- The main pivot of a toggle clamp. It carries two links and two rollers, and passes the links' force to the rollers.
- Datum: the middle of the pin. All positions are the same on both sides.
- An 8 mm tongue with a 14 mm hole sits in the middle and carries only the piston's thrust of 1.9 kN.
- Links: 14 mm eyes, from 4.1 to 8.9 mm.
- Rollers: bronze-lined bushes of 14 mm bore, from 9.0 to 19.4 mm.
- Everything must stay on the pin, with 0.1 mm of side play, and come off again for repair.
- Load on each side: 4.5 kN at every stroke, and 21.8 kN when the closed clamp is forced.
- Walls of the head: 22.3 mm from the middle.
- Greased for life; 1,500 a year.

Bending decides the material. Link and roller centres are 7.7 mm apart, so the worst load gives 21,800 × 7.7 / 268 = 627 MPa. Through-hardened 100Cr6 carries that, and its hard surface suits the bronze bushes. The pin is turned with grinding stock, hardened and ground centreless.

The diameter is 13.97 mm the whole way, a running fit with 0.03 mm of play in the 14 mm eyes. One plain diameter can be ground in a single pass and lets the pin slide in from either side.

Circlips hold the stack, because they come off without damage. Their grooves start 19.5 mm from the middle, 0.1 mm beyond the rollers, and are 1.1 mm wide with a 13.4 mm root. They lie outside the loaded length, so they do not weaken the pin.

At 43 mm long, the pin keeps 0.9 mm of land outside each groove and 0.8 mm to each wall.

CAD program (build123d, mm):

```python
"""Roller pin. A slip fit in the tongue; two circlips keep links and rollers on it."""

from build123d import *

PIVOT = 0.03  # play of the toggle's pivots, on the diameter
EYE_D = 14
PIN_EDGE = 0.3
ROLLER_PIN_L = 43
PIN_D = EYE_D - PIVOT
CLIP_GROOVE_D = 13.4
CLIP_GROOVE_W = 1.1
WEB_T = 8
LINK_T = 4.8
SIDE_PLAY = 0.1
ROLLER_W = 10.4
LINK_Z = WEB_T / 2 + SIDE_PLAY
ROLLER_Z = LINK_Z + LINK_T + SIDE_PLAY
CLIP_Z = ROLLER_Z + ROLLER_W + SIDE_PLAY


def section(points):
    """Half a section through the z axis, from (diameter, z)."""
    with BuildSketch(Plane.XZ) as sketch:
        Polygon(*[(d / 2, z) for d, z in points], align=None)
    return sketch.sketch


def groove(rim, root, z, width):
    """Section of a square groove."""
    return [(rim, z), (root, z), (root, z + width), (rim, z + width)]


with BuildPart() as pin:
    Cylinder(PIN_D / 2, ROLLER_PIN_L)
    chamfer(pin.edges().filter_by(GeomType.CIRCLE), PIN_EDGE)
    for way in (1, -1):
        revolve(section(groove(EYE_D, CLIP_GROOVE_D, way * CLIP_Z, way * CLIP_GROOVE_W)), Axis.Z, mode=Mode.SUBTRACT)

result = pin.part
```
